A truck has a round bumper rail behind it, close to the floor. We need the piece that ties this rail to the chassis.

- Datum: chassis rear face on the centreline, x forward, in mm.
- Rail: 25 mm tube. Its centreline runs across at x -150, turns forward at 20° from y ±430, then runs along y ±745 to x 235. The bends have a radius of 100.
- Chassis underside: flat, 60 above the floor, with M8 threads at (25, ±150), (60, ±400) and (215, ±655). Its rear edge is at x 0 as far as y ±388, then bevelled by 20°.
- A wheel well opens ahead of x 45 on the centreline. Guide rollers start at x 253 beside the chassis. Round skids, 60 in diameter, stand under the chassis at (150, ±600).
- Load: someone treads on the rail with 1,000 N; light knocks.
- The rail's centre should be no lower than 55 above the floor.
- 120 a year.

Low ground clearance calls for one flat plate under the chassis, with the rail welded along its edge. It is 6 mm thick, so the rail's centre can sit at its mid-thickness, 57 mm above the floor.

The outer edge follows the tube's centreline at 12.5 mm, half the tube's diameter, so the tube lies against it all the way round for welding. The inner edge stops at x 45 in the middle, where the wheel well begins, and steps forward towards the sides to take in the outer bolts. It passes round the skids with 14 mm to spare. Both ends stop at x 235, 18 mm behind the guide rollers.

Treading on the rail pulls the plate down from the chassis, so it bends at its bolts. The lever is 175 mm in the middle and, at the rail's front corners, up to 249 mm from the line through the two nearest bolts. If 200 mm of width shares it, the stress is 1,000 x 249 / (200 x 6² / 6) = 208 MPa, within the 355 MPa of S355. The shape is laser cut, with six 9 mm holes for the M8 bolts.

CAD program (OpenSCAD, mm):

```openscad
// Bumper plate.

$fn = 192;

REAR_BEVEL = 20;
BUMPER_T = 6;
BUMPER_TUBE = 25;
BUMPER_X = -150;
BUMPER_HALF = 745;
BUMPER_END = 235;
BUMPER_R = 100;
BUMPER_SCREWS = [for (p = [[25, 150], [60, 400], [215, 655]], s = [-1, 1]) [p.x, s * p.y]];
CLEAR_M8 = 9;
eps = 0.01;

// Half an outline and its mirror image.
function mirrored(corners) = concat(
    corners,
    [for (k = [len(corners) - 1 : -1 : 0]) [corners[k].x, -corners[k].y, corners[k][2]]]
);

function xy(c) = [c.x, c.y];
function unit(v) = v / norm(v);

// Points of the arc with radius r that rounds the corner between back and on.
function corner_arc(back, corner, on, r) =
    let (
        u = unit(back - corner),
        v = unit(on - corner),
        half = acos(u * v) / 2,
        centre = corner + unit(u + v) * r / sin(half),
        start = corner + u * r / tan(half) - centre,
        from = atan2(start.y, start.x),
        sweep = -sign(cross(u, v)) * (180 - 2 * half),
        steps = ceil(abs(sweep) * $fn / 360)
    )
    [for (i = [0 : steps]) centre + r * [cos(from + sweep * i / steps), sin(from + sweep * i / steps)]];

// Closed outline through corners [x, y, radius].
module outline(corners) {
    n = len(corners);
    polygon([
        for (k = [0 : n - 1])
            let (c = corners[k])
            each c[2] == 0
                ? [xy(c)]
                : corner_arc(xy(corners[(k + n - 1) % n]), xy(c), xy(corners[(k + 1) % n]), c[2])
    ]);
}

module holes(points, diameter) {
    for (p = points)
        translate([p.x, p.y, -eps])
            cylinder(d = diameter, h = BUMPER_T + 2 * eps);
}

// The rear edge runs along the inside of the bumper tube.
gap = BUMPER_TUBE / 2;
rear = mirrored([
    [BUMPER_END, BUMPER_HALF - gap, 0],
    [BUMPER_X + (BUMPER_HALF - 430) * tan(REAR_BEVEL) + gap * tan(45 - REAR_BEVEL / 2), BUMPER_HALF - gap, BUMPER_R - gap],
    [BUMPER_X + gap, 430 - gap * tan(REAR_BEVEL / 2), BUMPER_R - gap]
]);
front = mirrored([
    [BUMPER_END, -640, 0],
    [195, -640, 10],
    [100, -650, 30],
    [85, -400, 30],
    [45, -250, 30]
]);

difference() {
    linear_extrude(BUMPER_T)
        outline(concat(rear, front));
    holes(BUMPER_SCREWS, CLEAR_M8);
}
```
